A spool of solder wire, up to 1 kg, turns on a level spindle above the robot's wire feeder. Between the spindle and the upright plate that holds it goes a collar that keeps the spool from rubbing on the plate.

All sizes are on the spindle's axis. The plate is 6 mm thick, has a 6.6 mm hole there and ends in a half round of 33 mm radius. The spindle is 16 mm in diameter and 96 mm long, with an M6 thread 13 mm deep in its end. An M6 × 20 screw comes through the plate and the collar and pulls the three together. The spool rubs lightly on the collar as it unwinds. 120 a year, indoors.

A plain turned ring does this. Its 26 mm diameter stands 5 mm proud of the 16 mm spindle all round, enough for the spool's side to run against, and it stays inside the plate's rounded end.

It is 4 mm thick, which keeps the spool that far from the plate. The screw then passes 6 mm of plate and 4 mm of collar and still has 10 mm in the spindle's thread.

The bore is 6.6 mm, the clearance hole for M6. Aluminium bar is enough for 10 N of spool. Both ends are faced to length, because a collar out of parallel would tilt the spindle.

CAD program (FreeCAD, mm):

```python
"""Spindle flange."""

import FreeCAD as App
import Part
from FreeCAD import Vector

CLEARANCE = {3: 3.4, 4: 4.5, 5: 5.5, 6: 6.6}
SPINDLE_FLANGE = (26, 4)


def sleeve(inside, outside, length):
    outer = Part.makeCylinder(outside / 2, length)
    bore = Part.makeCylinder(inside / 2, length + 2, Vector(0, 0, -1))
    return outer.cut(bore)


result = sleeve(CLEARANCE[6], *SPINDLE_FLANGE)
Part.show(result)
```
